Housing for the controls on the sloping console of a cleaning robot. Datum: on the centre line of the console's flat face, which is 364 wide and reaches from v = -93 to v = 119; u to the user's right, v up the slope, in mm.
- Touchscreen at (0, 8): glass 230 × 148 lies on top, its body of 221 × 139 reaches 22 down.
- Stop button, M22, at (-138, -44), reaching 30 down.
- Push buttons, M19, at (-130, 44) and (140, -42), reaching 24 down.
- Speed dial, M12, on the right flank.
- The console has M4 threads, 10 deep, at (0, -76), (±166, -74), (±154, 30), (±136, 90) and (0, 92). M4 × 45 screws are in stock. Under each screw an ABS spacer, 10 outside, 5 bore and 34 long, is glued into the housing and stands on the console.
- Hands strike the stop button hard; the face is wiped wet.
- 300 a year. An injection mould is not available.

Without an injection mould, a shallow box of this size is best thermoformed. It is 3 mm ABS, about 362 wide and 199 long, with the window and holes cut afterwards.

The console's flat face of 364 mm sets the width, so the outline's widest corners lie at u = ±182. At ±200 each flank would hang up to 17 mm over, where the console falls away, and leave a gap of about 11 mm through which splashes and fingertips reach the leads. The lower two corners lie at v = -93; at -96 the lower edge would hang 2 mm over as well. The outline's blends are 12, since at 22 the walls would foul the spacers at (±166, -74).

The console's lower edge is rounded, which leaves a slot of about 2 mm under the lower wall. A 6 × 6 strip of soft closed-cell foam closes it. It is glued inside that wall and round its corners, where 8 mm are free beside the spacers, and stands 3 mm below the wall's edge, so the screws squeeze it onto the console.

The stop button sets the depth: it reaches 30 mm down, and a face 42 mm above the console leaves 12 mm for its leads. The flanks lean in by about 3 degrees over their lower part, so the shell leaves the mould.

The eight screws sit in scallops 5 mm deep. Their floors are 37 mm above the console, so an M4 × 45 screw enters its thread by 8 of 10 mm. Each scallop widens toward the nearest edge and runs out there, which keeps undercuts out of the mould and lets water drain.

The window of 222 × 140 leaves a 4 mm ledge all round under the glass.

CAD program (build123d, mm):

```python
"""Screen housing."""

import math
from build123d import *

COVER_WALL = 3
BOND = 0.1
SWEEP = 32  # blends from this length are true curves, shorter ones are broken in narrow lands
PANEL_THREADS = {"button": (19, 1), "stop": (22, 1), "cliff": (30, 1.5), "socket": (44, 1.5), "lens": (12, 1), "eye": (20, 1)}
PANEL_PLAY = 0.5
PANEL_HOLES = {kind: d + PANEL_PLAY for kind, (d, _) in PANEL_THREADS.items()}
SCREEN_OUTLINE, SCREEN_H, SCREEN_WINDOW, SCREEN_AT = [(-182, -93), (182, -93), (182, -30), (168, 108), (-168, 108), (-182, -30)], 42, (222, 140), (0, 8)  # no wider than the console's flat face
SCREW_SINK = 5
SCALLOP_SPREAD = 36
SCREEN_SCREWS = [(0, -76, -90), (166, -74, -45), (154, 30, 13), (136, 90, 55), (0, 92, 90)]  # one half: each screw, and the way in which its scallop opens
CLEAR = {3: 3.4, 4: 4.5, 5: 5.5, 6: 6.6, 8: 9, 10: 11}


def sin(a):
    return math.sin(math.radians(a))


def cos(a):
    return math.cos(math.radians(a))


def both(half):
    """A whole outline from its half with positive x."""
    return [*half, *((-p[0], *p[1:]) for p in half[::-1] if p[0])]


def across(axis, at=0):
    """The plane square to an axis. Its sketch axes are y z across X, x z across Y, and x y across Z."""
    return {"X": Plane.YZ.offset(at), "Y": Plane.XZ.offset(-at), "Z": Plane.XY.offset(at)}[axis]


def outline(points):
    """A face through corners (u, v) or (u, v, radius)."""
    corners, ends, edges = [Vector(*p[:2]) for p in points], [], []
    for k, (p, given) in enumerate(zip(corners, points)):
        a, b = (corners[k - 1] - p).normalized(), (corners[(k + 1) % len(corners)] - p).normalized()
        radius, half = given[2] if len(given) > 2 else 0, a.get_angle(b) / 2
        reach = radius * cos(half) / sin(half)
        ends.append((p + a * reach, p + (a + b).normalized() * (radius / sin(half) - radius), p + b * reach) if radius else (p,))
    for before, end in zip([ends[-1], *ends], ends):
        if (end[0] - before[-1]).length > 1e-6:
            edges.append(Edge.make_line(before[-1], end[0]))
        if len(end) > 1:
            edges.append(Edge.make_three_point_arc(*end))
    face = Face(Wire(edges))
    return face if face.normal_at().Z > 0 else -face


def oblong(u0, u1, v0, v1, radius=0):
    return [(u0, v0, radius), (u1, v0, radius), (u1, v1, radius), (u0, v1, radius)]


def centred(w, h, radius=0, at=(0, 0)):
    return oblong(at[0] - w / 2, at[0] + w / 2, at[1] - h / 2, at[1] + h / 2, radius)


def prism(where, points, start, end):
    """An outline drawn out along an axis, or along a plane's normal."""
    plane = across(where, start) if isinstance(where, str) else where.offset(start)
    return Solid.extrude(plane * outline(points), plane.z_dir * (end - start) * (-1 if where == "Y" else 1))


def block(x0, x1, y0, y1, z0, z1, radius=0):
    return prism("Z", oblong(x0, x1, y0, y1, radius), z0, z1)


def rods(where, places, d, start, end):
    """Round bars along an axis, or along a plane's normal, for bosses and holes."""
    start, end = sorted((start, end))
    plane = across(where, end if where == "Y" else start) if isinstance(where, str) else where.offset(start)
    return [Solid.make_cylinder(d / 2, end - start, Plane(plane.from_local_coords(p), plane.x_dir, plane.z_dir)) for p in places]


def rod(where, d, start, end, at=(0, 0)):
    return rods(where, [at], d, start, end)[0]


def cut(*tools):
    """Takes solids, or lists of them, out of the part that is being built."""
    add([s for t in tools for s in (t if isinstance(t, list) else [t])], mode=Mode.SUBTRACT)


def keep(tool):
    add(tool, mode=Mode.INTERSECT)


def facing(origin, normal, x_dir=(1, 0, 0)):
    normal = Vector(normal).normalized()
    return Plane(origin, Vector(x_dir) - normal * normal.dot(Vector(x_dir)), normal)


def area_of(points):
    return sum((a.cross(b) for a, b in zip(points, [*points[1:], points[0]])), Vector()) / 2


def inset(points, depth):
    """A flat ring of points, drawn in by depth."""
    points = [Vector(p) for p in points]
    normal = area_of(points).normalized()
    sides = [normal.cross((p - before).normalized()) for before, p in zip([points[-1], *points], points)]
    return [p + (a + b) * (depth / (1 + a.dot(b))) for p, a, b in zip(points, sides, [*sides[1:], sides[0]])]


def lands(lines, blends):
    """How many lands break each crease: one to three, for a turn of about 25 degrees at each edge. A sweeping blend (0) is one curve."""
    turns = [max((p[k] - p[k - 1]).get_angle(p[(k + 1) % len(p)] - p[k]) for p in lines) for k in range(len(blends))]
    return [0 if blend >= SWEEP else min(max(round(turn / 25) - 1, 1), 3) for turn, blend in zip(turns, blends)]


def blended(points, blends, steps):
    """Each corner replaced by the points of its blend."""
    out = []
    for k, (p, blend, count) in enumerate(zip(points, blends, steps)):
        legs = [(points[n % len(points)] - p, blends[n % len(points)]) for n in (k - 1, k + 1)]
        a, b = (leg * min(blend / leg.length, 0.94 * blend / (blend + other + 1e-9)) for leg, other in legs)
        shares = [(n / (count + 1), (n + 1) / (count + 1)) for n in range(count + 1)]
        out += [p] if not blend else [p + a * ((1 - s) * (1 - t)) + b * (s * t) for s, t in shares] if count else [p + a, p, p + b]
    return out


def spans(blends, steps):
    """The runs of blended points that make one face each: three along a curve, two across a land or a side."""
    out = [(0,)]
    for blend, count in zip(blends, steps):
        for size in ([2] if not blend else [2] * (count + 1) if count else [3, 2]):
            out.append(tuple(range(out[-1][-1], out[-1][-1] + size)))
    return out[1:]


def skin(sections, around, along, wall=0):
    """A loft through sections of corners, flat at both ends. Creases are blended: around gives the blend at each corner, along
    that at each section. With wall, the same body that much smaller all round (larger, if it is negative)."""
    sections, along = [[Vector(p) for p in s] for s in sections], list(along)
    if along[0]:
        sections, along = [inset(sections[0], 1.1 * along[0]), *sections], [0, *along]
    if along[-1]:
        sections, along = [*sections, inset(sections[-1], 1.1 * along[-1])], [*along, 0]
    round_steps, long_steps = lands(sections, around), lands(list(zip(*sections)), along)
    net = [list(r) for r in zip(*(blended(c, along, long_steps) for c in zip(*(blended(s, around, round_steps) for s in sections))))]
    middle = [sum(s, Vector()) / len(s) for s in sections]
    way = math.copysign(1, sum((area_of(a) + area_of(b)).dot(q - p) for a, b, p, q in zip(sections, sections[1:], middle, middle[1:])))
    caps, count = {0: area_of(sections[0]).normalized() * -way, len(net) - 1: area_of(sections[-1]).normalized() * way}, len(net[0])

    def moved(i, j):
        p = net[i][j]
        normals = [tuple(((net[i][(j + b) % count] - p).cross(net[i + a][j] - p) * (a * b * way)).normalized()) for a in (-1, 1) for b in (-1, 1) if 0 <= i + a < len(net)]
        shift = (0, 0, 0)
        for _ in range(16):
            misses = [wall + sum(u * v for u, v in zip(n, shift)) for n in normals]
            shift = tuple(shift[k] - 1.3 * sum(m * n[k] for m, n in zip(misses, normals)) / len(normals) for k in range(3))
        if i not in caps:
            return p + shift
        run = (net[i - 1 if i else 1][j] - p).normalized()
        run = run if abs(run.dot(caps[i])) > 0.02 else caps[i]
        return p + shift - run * ((wall + caps[i].dot(Vector(shift))) / run.dot(caps[i]))

    if wall:
        net = [[moved(i, j) for j in range(count)] for i in range(len(net))]
    faces = []
    for rows in spans(along, long_steps)[:-1]:
        for columns in spans(around, round_steps):
            patch = [[net[i][j % count] for j in columns] for i in rows]
            corners = [*patch[0], *patch[-1][::-1]]
            flat = len(rows) == len(columns) == 2 and abs(area_of(corners).normalized().dot(corners[1] - corners[0])) < 1e-8
            faces.append(Face(Wire.make_polygon(corners)) if flat else Face.make_bezier_surface(patch))
    for row in (net[0], net[-1]):
        runs = [[row[j % count] for j in columns] for columns in spans(around, round_steps)]
        faces.append(Face(Wire([Edge.make_bezier(*r) if len(r) > 2 else Edge.make_line(*r) for r in runs])))
    return Solid(Shell(faces)).fix()


def wall_plane(a, b, share, z, side=1):
    """The plane of an upright wall that runs from a to b (x, y) on the +x side, or its twin on the -x side."""
    x, y = (p + (q - p) * share for p, q in zip(a, b))
    return facing((side * x, y, z), (side * (b[1] - a[1]), a[0] - b[0], 0), (b[0] - a[0], side * (b[1] - a[1]), 0))


SCREEN_POSTS = both([screw[:2] for screw in SCREEN_SCREWS])
POCKET_Z, SCREEN_ROWS = SCREEN_H - SCREW_SINK, [(-14, 0), (SCREEN_H - 12, 2.5), (SCREEN_H, 13)]  # height, and how far the outline is drawn in


def screen_body(wall=0):
    rows = [[(u, v, h) for u, v, _ in inset(SCREEN_OUTLINE, less)] for h, less in SCREEN_ROWS]
    side = lambda u, half: (half + u * sin(SCALLOP_SPREAD)) / cos(SCALLOP_SPREAD)
    scallop = skin([[(u, s * side(u, half), h) for u, s in ((-half, -1), (50, -1), (50, 1), (-half, 1))] for h, half in ((12, 15), (0, 5.5))], [2.5, 0, 0, 2.5], [0, 0], -wall)
    places = {(s * u, v): way if s > 0 else 180 - way for u, v, way in SCREEN_SCREWS for s in (1, -1)}
    return skin(rows, [12] * 6, [0, 4, 4], wall).cut(*(Pos(*at, POCKET_Z) * Rot(0, 0, way) * scallop for at, way in places.items()))


STOP_AT, BUTTONS_AT = (-138, -44), [(-130, 44), (140, -42)]
DIAL_WALL = wall_plane(*SCREEN_OUTLINE[2:4], 0.68, SCREEN_ROWS[0][0])
DIAL_RISE = Vector(0, 0, SCREEN_ROWS[1][0] - SCREEN_ROWS[0][0]) - DIAL_WALL.z_dir * SCREEN_ROWS[1][1]
DIAL_PLANE = facing(DIAL_WALL.origin + DIAL_RISE * 0.66, DIAL_WALL.x_dir.cross(DIAL_RISE), DIAL_WALL.x_dir)
SCREEN_HOLES = [rod("Z", PANEL_HOLES["stop"], SCREEN_H - 6, SCREEN_H + 3, STOP_AT), *rods("Z", BUTTONS_AT, PANEL_HOLES["button"], SCREEN_H - 6, SCREEN_H + 3),
                *rods("Z", SCREEN_POSTS, CLEAR[4], POCKET_Z - 6, POCKET_Z + 3), rod(DIAL_PLANE, PANEL_HOLES["lens"], -6, 3)]

with BuildPart() as housing:
    add(screen_body())
    cut(screen_body(COVER_WALL))
    keep(block(-300, 300, -200, 200, 2 * BOND, 100))
    cut(prism("Z", centred(*SCREEN_WINDOW, 6, SCREEN_AT), 20, 60), SCREEN_HOLES)

result = housing.part
```
